On the motor shaft of a wafer dryer, a gap of 5.88 mm between the rotor's hub and the front bearing must be bridged, so that a central M6 screw, 17 mm² at its thinnest, can clamp the hub firmly against the bearing's inner ring. The shaft is 15.98 mm thick here, the hub's end face reaches from 17 to 27 mm diameter, the inner ring from 17 to 24.4 mm, and the bearing's outer ring, which stands still, begins at 24.5 mm. The part turns at up to 2,400 rpm behind the shaft seals, where it is normally dry but may meet some damp; 300 a year.

The hub can't bear on the ball bearing directly: its 27 mm end would rub on the outer ring. A plain ring with a smaller outside diameter solves this.

At 23 mm outside it lies 0.7 mm inside the edge of the inner ring, clear of everything that stands still. The bore is 16.1 mm, which slides over the shaft with about 0.06 mm a side. The length is the gap itself, 5.88 mm.

It touches the bearing between 17 and 23 mm diameter, an area of 0.785 x (23² - 17²) = 188 mm². That is eleven times the screw's thinnest section, so the screw's pull can't crush it.

I turn, bore and part it from 316L bar, which stays free of rust if damp gets past the seals, and passivate it. The parted end is then faced parallel to the other, since a wedge-shaped ring would press the hub out of true.

The model, in build123d:

```python
"""Shaft spacer."""

from build123d import *

SLIP_FIT = 0.1
HUB_END = 237
SHAFT_D = 16
SHAFT_SPACER_D = 23
MOUNT_FROM = 230
FRONT_MOUNT_T = 15.88
MOTOR_PILOT_H = 3
MOTOR_FROM = MOUNT_FROM + FRONT_MOUNT_T
CUT = Mode.SUBTRACT


def post(d, z0, z1, at=((0, 0),), mode=Mode.ADD):
    with Locations(*[(x, y, (z0 + z1) / 2) for x, y in at]):
        Cylinder(d / 2, abs(z1 - z0), mode=mode)


def bore(d, z0, z1, at=((0, 0),)):
    post(d, z0, z1, at, CUT)


inside = SHAFT_D + SLIP_FIT
outside = SHAFT_SPACER_D
length = MOTOR_FROM - MOTOR_PILOT_H - HUB_END

with BuildPart() as ring:
    post(outside, 0, length)
    bore(inside, 0, length)

result = ring.part
```
